Datum: centre of the craft; x runs aft, y to the right.

- Carries a 180 g pack, 34 mm wide, centred near x = 25. It presses with 11 N at full thrust.
- Stands on six M3 posts at (±29.2, ±15.0) and (70, ±14.5), held by button-head screws from above, whose heads are 5.7 across and 1.65 high. Two more M3 posts rise from it at (-47.5, ±14.5) and press down with about 3 N in all.
- Two straps, 15 wide and 1.5 thick, pass under it and over the pack near x = 1 and 48.5. They must slide a few millimetres lengthwise.
- An antenna bush sits at (75.3, -3.5): spigot 8 mm across and 1.9 long, with a key 3 wide that reaches 5.6 mm from its axis toward the nose. It must not turn.
- Receiver aerials pass up beside the antenna.
- Propeller discs come within 19.3 mm of the centre line at x = ±64.5.
- Outdoors, wet, crashes.
- 3,000 a year.

The propellers set the width: 36 mm leaves 1.3 mm to each disc. The plate is routed from 2 mm phenolic laminate, just thicker than the bush's spigot is long, so the antenna's nut clamps the plate and not the spigot. That margin is only 0.1 mm, and such sheet commonly varies by more, so it must be ordered at 2.0 to 2.2 mm.

Strap slots are 23.5 by 2.2 mm at y = ±15, which gives a 15 mm strap about 8 mm of travel. The tape runs under the middle of the plate, so its upward pull lands on the 6.2 mm strips between slots and windows. The pack is wider than the 32.2 mm across the slots' outer sides, though, so the tape also leans outward on the 1.9 mm edges. The tape covers only 15 mm of an edge's length, so the load is taken at the middle: with 20 N outward, an edge, held at both ends, sees at most 20 × 23.5 / 8 / (2 × 1.9² / 6) = 49 MPa. It bears that, but a crash can bring more, and the edges are the first place to look for cracks.

Two screw heads, at (29.2, ±15.0), lie under the pack and stand 1.65 mm proud; on the bare plate a crash could drive them into its cells. So a pad of firm neoprene, 60 Shore A, 3 mm thick and 26 mm wide, is glued on top with contact adhesive, between the slots and from x = -10 to 60. A notch of 3.5 mm radius about each screw's axis clears the head and leaves it free for the key. The pad holds the pack 1.35 mm above the heads, so a crash must squeeze it by 45% before they touch. It weighs about 7 g, and covers the tie holes at (34.3, ±10.4), so only the front pair can take a tie. No pack may be strapped on without it.

Three windows, 15.4 mm wide, take out weight. Near mid-span, the section through window and slots keeps 16.2 mm. With all 11 N in the middle of the 58 mm span between posts, it sees 11 × 58 / 4 / (16.2 × 2² / 6) = 15 MPa, which is low for this sheet.

The bush's keyhole has 0.1 mm play. A 7 mm hole beside it passes the aerials. Small tie holes, two short slots at the tail and a second 7 mm hole near the front are cut as well.

The model, in FreeCAD:

```python
"""Battery plate. A rubber pad, 3 thick, is glued on top to hold the pack clear of the screws' heads."""

import math
import FreeCAD as App
import Part
from FreeCAD import Vector

PLATE_T = 2
M3_CLEAR = 3.2
TIE_HOLE = 3
HALF_WIDTH = 18
CORNER_R = 3.5
POST_Y = 14.5
MIDDLE_X = -47.5
TAIL_X = 70
NOSE_STEP = 11
WINDOW_R = 2
SLOT_W = 2.2
DIAGONAL = 210
MOTOR_X = 64.5
MOTOR_Y = math.sqrt((DIAGONAL / 2) ** 2 - MOTOR_X**2)
ARM_ANGLE = 62.5
ROOT_POST = 76.5
BATTERY_FRONT = -50
BATTERY_WINDOWS = [(-29.7, 10), (-9, 10), (37.5, 21)]  # x, length
BATTERY_WINDOW_W = 15.4
BATTERY_BORE = (-41, 7)  # x, diameter
BATTERY_TIES = [(-40.7, 11.6), (34.3, 10.4)]
BATTERY_TAIL = [(69.5, HALF_WIDTH, 12), (80.5, 14, 5), (84, 9, 3)]
TAIL_NOTCH = (2, 2.5)  # depth, half width
STRAP_SLOT_X = (0.5, 48.5)
STRAP_SLOT_L, STRAP_SLOT_Y = 23.5, 15
TAIL_SLOT_X, TAIL_SLOT_Y, TAIL_SLOT_L = (65.7, 81), -7, 3.6
TAIL_HOLE = (75, 7.5, 7)  # x, y, diameter
ANTENNA_X, ANTENNA_Y = 75.3, -3.5
BUSH_D, BUSH_KEY_W, BUSH_KEY_REACH = 8, 3, 5.6  # its spigot and key in the plate
BUSH_PLAY = 0.1
QUARTERS = [(-1, -1), (-1, 1), (1, 1), (1, -1)]


def polar(radius, angle):
    return Vector(radius * math.cos(math.radians(angle)), radius * math.sin(math.radians(angle)), 0)


def on_arm(inboard, across=0, sx=1, sy=1):
    """A place in plan, measured from a motor's axis along its arm, and across it away from x = 0."""
    p = Vector(MOTOR_X, MOTOR_Y, 0) - polar(inboard, ARM_ANGLE) + polar(across, ARM_ANGLE - 90)
    return (sx * p.x, sy * p.y)


def pair(x, y):
    return [(x, -y), (x, y)]


ROOT_POSTS = [on_arm(ROOT_POST, 0, sx, sy) for sx, sy in QUARTERS]
TAIL_POSTS = pair(TAIL_X, POST_Y)
SHORT_POSTS = ROOT_POSTS + TAIL_POSTS
MIDDLE_POSTS = pair(MIDDLE_X, POST_Y)


def prism(edges):
    """A solid as thick as the plate, from the edges of its outline."""
    return Part.Face(Part.Wire(edges)).extrude(Vector(0, 0, PLATE_T))


def rounded(corners):
    """A solid as thick as the plate, through corners (x, y, radius)."""
    points = [Vector(x, y, 0) for x, y, _ in corners]
    arcs = []
    for i, (_, _, radius) in enumerate(corners):
        p = points[i]
        back = (points[i - 1] - p).normalize()
        ahead = (points[(i + 1) % len(points)] - p).normalize()
        half_angle = back.getAngle(ahead) / 2
        setback = radius / math.tan(half_angle)
        inward = (back + ahead).normalize()
        middle = p + inward * (radius / math.sin(half_angle) - radius)
        arcs.append((p + back * setback, middle, p + ahead * setback))
    edges = []
    for i, arc in enumerate(arcs):
        edges.append(Part.LineSegment(arcs[i - 1][2], arc[0]).toShape())
        edges.append(Part.Arc(*arc).toShape())
    return prism(edges)


def both_sides(half):
    """Completes the corners of a left-right symmetric outline, given from rear to front on the +y side."""
    return half + [(x, -y, r) for x, y, r in reversed(half) if y]


def rounded_box(x, y, length, width, radius):
    """A box with rounded upright edges, centred on (x, y)."""
    dx, dy = length / 2, width / 2
    return rounded([(x + sx * dx, y + sy * dy, radius) for sx, sy in [(-1, -1), (1, -1), (1, 1), (-1, 1)]])


def slot(x, y, length):
    """A slot along x, centred on (x, y), with its overall length."""
    r = SLOT_W / 2
    d = length / 2 - r
    a, b = Vector(x - d, y - r, 0), Vector(x + d, y - r, 0)
    c, e = Vector(x + d, y + r, 0), Vector(x - d, y + r, 0)
    return prism([
        Part.LineSegment(a, b).toShape(),
        Part.Arc(b, Vector(x + d + r, y, 0), c).toShape(),
        Part.LineSegment(c, e).toShape(),
        Part.Arc(e, Vector(x - d - r, y, 0), a).toShape(),
    ])


def hole(x, y, diameter):
    return Part.makeCylinder(diameter / 2, PLATE_T, Vector(x, y, 0))


def keyhole(play=0):
    """The jack bush's spigot, with its key toward -x."""
    reach = BUSH_KEY_REACH + play / 2
    key = rounded_box(-reach / 2, 0, reach, BUSH_KEY_W + play, 1.1)
    return hole(0, 0, BUSH_D + play).fuse(key).removeSplitter()


end, ear = BATTERY_TAIL[-1][0], MIDDLE_X - CORNER_R
side = [*reversed(BATTERY_TAIL), (ear, HALF_WIDTH, 3), (ear, NOSE_STEP + 1, 1.5), (BATTERY_FRONT, NOSE_STEP - 1, 1.5)]
notch = [(end, ANTENNA_Y - TAIL_NOTCH[1], 1), (end - TAIL_NOTCH[0], ANTENNA_Y, 1.5), (end, ANTENNA_Y + TAIL_NOTCH[1], 1)]
plate = rounded(both_sides(side) + notch)

cuts = [rounded_box(x, 0, length, BATTERY_WINDOW_W, WINDOW_R) for x, length in BATTERY_WINDOWS]
cuts += [slot(*p, STRAP_SLOT_L) for x in STRAP_SLOT_X for p in pair(x, STRAP_SLOT_Y)]
cuts += [slot(x, TAIL_SLOT_Y, TAIL_SLOT_L) for x in TAIL_SLOT_X]
cuts.append(keyhole(BUSH_PLAY).translated(Vector(ANTENNA_X, ANTENNA_Y, 0)))
cuts += [hole(*p, M3_CLEAR) for p in SHORT_POSTS + MIDDLE_POSTS]
cuts += [hole(*p, TIE_HOLE) for tie in BATTERY_TIES for p in pair(*tie)]
cuts.append(hole(BATTERY_BORE[0], 0, BATTERY_BORE[1]))
cuts.append(hole(*TAIL_HOLE))  # for the receiver's aerials

result = plate.cut(cuts)
Part.show(result)
```
